The outer end of a robot's motor wheel needs a closure that also holds a bearing and half of a brake. Measure from the hub's end face, outboard positive. The hub has an 80 mm bore, Ø102 outside and six M4 threads on 90; a shim of 0.5 to 1.5 mm, normally 1, lies between. The fixed axle ends at 8.3 and carries a 6003 bearing (17 x 35 x 10), whose inner ring is free to slide. A Ø70 brake armature hangs on a flat spring, with three M4 screws on 56 in a plane 1.7 mm inside the hub. The bearing sees about 350 N, the brake 9 N m. The robot's shell is 18 mm away. A rib on it, 35 to 38 mm below the axle, comes within 8 mm, or 14.5 mm in a relief 60 mm wide at its middle, and passes the boss as the shell is lifted off. Dust must stay out. Two per robot, 200 a year.

Two things must be true to each other here: the bearing's bore, which centres the wheel, and the face that carries the armature, whose gap is only 0.3 mm. I turn both in one chucking from 6061, together with the spigot and the shim's face.

The spigot is 0.04 mm under the 80 mm bore and reaches 4.7 mm into it. Inside, a recess of Ø73 leaves 1.5 mm round the armature. The floor behind is 7 mm thick and takes the three M4 threads; 9 N m on that circle is 107 N a screw. The threads go right through, so thread locker on the screws must keep dust out there.

The bearing's outer ring turns with the wheel, so it is pressed into a seat 0.02 mm under size. A boss of Ø46 surrounds it, closed by a 3 mm wall that keeps dust out, with 2 mm free ahead of the axle's end. The boss ends 13.3 mm out, 4.7 mm short of the shell. The shell's rib clears the flange's face by 2.7 mm, and its relief passes the boss by 1.2 mm as the shell is lifted off; the thickest shim takes 0.5 mm from each.

The six outer screws are countersunk, so nothing else stands out.

The model, in build123d:

```python
"""Brake cap. It carries the armature and the floating bearing, and comes off for shimming while the motor stays shut. z points outboard from the middle of the tyre, so the hub's end face lies at z = 38."""

from math import cos, radians, sin
from build123d import *

LEAD_IN = 0.5
NECK_D = 102
NECK_BORE = 80
NECK_END = 38
CAP_WALL = 7
CAP_SPIGOT = 3
CAP_SKIRT = 73
CAP_BOSS_D = 46
CAP_RELIEF = 30
CAP_PCD = 90
SHIM_T = 1
STATOR_WEB = 5
OUTER_BEARING = (17, 35, 10)
BRAKE_L = 25
BRAKE_GAP = 0.3
ARMATURE_T, ARMATURE_PCD, DIAPHRAGM_T = 5, 56, 0.5
ARMATURE_Z = STATOR_WEB + BRAKE_L + BRAKE_GAP
CAP_FLOOR = ARMATURE_Z + ARMATURE_T + 2 * DIAPHRAGM_T
CAP_FACE, CAP_END = CAP_FLOOR + CAP_WALL, CAP_FLOOR + OUTER_BEARING[2] + 5
CLEAR = {3: 3.4, 4: 4.5, 5: 5.5, 6: 6.6, 8: 9}
SINK = {3: 6.8, 4: 9, 5: 11.2, 6: 13.5, 8: 18}  # ISO 10642 heads


def polar(r, angle, x=0, y=0):
    return Vector(x + r * cos(radians(angle)), y + r * sin(radians(angle)))


def ring_of(pcd, count, start=0):
    return [polar(pcd / 2, start + 360 * k / count) for k in range(count)]


def turned(*points):
    """A half section (radius, z), to be revolved about z."""
    with BuildSketch(Plane.XZ) as sketch:
        Polygon(*points, align=None)
    return sketch.sketch


def level(points, z):
    return [Pos(*tuple(p)[:2], z) for p in points]


N7 = 0.02
SPIGOT_PLAY = 0.04
ARMATURE_BOLTS = ring_of(ARMATURE_PCD, 3)
CAP_BOLTS = ring_of(CAP_PCD, 6)


def cap_profile():
    """The spigot and flange from the skirt's end, the inside from there, and the outside from the bearing's boss."""
    spigot, rim, boss, seat = (NECK_BORE - SPIGOT_PLAY) / 2, NECK_D / 2, CAP_BOSS_D / 2, (OUTER_BEARING[1] - N7) / 2
    start, floor = CAP_FLOOR - CAP_SPIGOT, CAP_FLOOR + OUTER_BEARING[2]
    front = [(spigot - LEAD_IN, start), (spigot, start + LEAD_IN), (spigot, NECK_END + SHIM_T), (rim, NECK_END + SHIM_T)]
    inside = [(CAP_SKIRT / 2, start), (CAP_SKIRT / 2, CAP_FLOOR), (seat + LEAD_IN, CAP_FLOOR), (seat, CAP_FLOOR + LEAD_IN), (seat, floor),
              (CAP_RELIEF / 2, floor), (CAP_RELIEF / 2, floor + 2)]
    back = [(boss - 2, CAP_END), (boss, CAP_END - 2), (boss, CAP_FACE), (rim - LEAD_IN, CAP_FACE), (rim, CAP_FACE - LEAD_IN)]
    return front, inside, back


front, inside, back = cap_profile()
with BuildPart() as cap:
    revolve(turned(*front, *back[::-1], (0, CAP_END), (0, inside[-1][1]), *inside[::-1]), Axis.Z)
    with Locations(level(CAP_BOLTS, CAP_FACE)):
        CounterSinkHole(CLEAR[4] / 2, SINK[4] / 2, CAP_WALL, 90)
    with Locations(ARMATURE_BOLTS):
        Hole(4 / 2, CAP_END)

result = cap.part
```
